- Bearing for the ankle of a leg brace, whose hardened steel stirrup swings 12 degrees either way. Each ankle has an outer and an inner pivot, and one part should suit both.
- Stirrup: 5 mm thick, with a 12 mm eye at each pivot.
- Outer pivot: a steel body 16 mm thick with a 5.3 mm slot in its middle, in which the stirrup swings. A 12 mm hole runs from the outer face to the slot; beyond the slot is an M6 thread.
- Inner pivot: a 4 mm plastic shell with a 12.2 mm hole, a 1.5 mm washer and the stirrup, held by an M6 screw with a 13.6 mm collar and a nut on an 18 mm washer. Tightening must not jam the swing.
- Load: up to 1.2 kN, taken as all on one pivot.
- Dust and damp near the shoe, no regular oiling.
- Yearly need: 400.

The stirrup moves slowly through a small angle under 1,200 / (12 × 5) = 20 MPa. Phosphor bronze bears that against hardened steel with little grease, and it wears before the costlier stirrup. The bush is turned from bar and parted off.

Its length of 11 mm, +0.1/0, comes from the inner pivot, where the tightened screw must clamp the bush and leave the stirrup free. The outer pivot alone would ask for 10.65 mm: 8 mm to the body's middle plus half the slot, so that the bush rests on the slot's far wall. At the inner pivot the stack is 4 + 1.5 + 5 = 10.5 mm, and at nominal sizes a bush of 10.65 mm would leave 0.15 mm free for the swing.

That is too little: the shell and the stirrup may each be 0.2 mm over their thickness, and a stack of 10.9 mm would be clamped and jam the swing. The length of 11 mm leaves at least 0.1 mm free even then. At the outer pivot the bush stands 0.35 to 0.45 mm out of the body, under the screw's head, which does no harm.

The outside is 11.96 mm, for a running fit in the 12 mm eye, and the bore is 6.2 mm for the M6 screw. A 0.3 mm chamfer at one end leads it in.

CAD program (build123d, mm):

```python
"""Ankle bush."""

from build123d import *

BUSH_D, BUSH_BORE, BUSH_PLAY = 12, 6.2, 0.04
BUSH_L = 11  # +0.1/0: longer than the inner pivot's stack, 10.9 at its thickest


def spin(profile, at=Pos(), mode=Mode.ADD):
    """Revolves (radius, z) points about z."""
    with BuildSketch(Plane.XZ, mode=Mode.PRIVATE) as half:
        Polygon(*profile, align=None)
    revolve(at * half.sketch, Axis.Z.located(at), mode=mode)


r, bore = (BUSH_D - BUSH_PLAY) / 2, BUSH_BORE / 2
with BuildPart() as p:
    spin([(bore, 0), (r, 0), (r, BUSH_L - 0.3), (r - 0.3, BUSH_L), (bore, BUSH_L)])

result = p.part
```
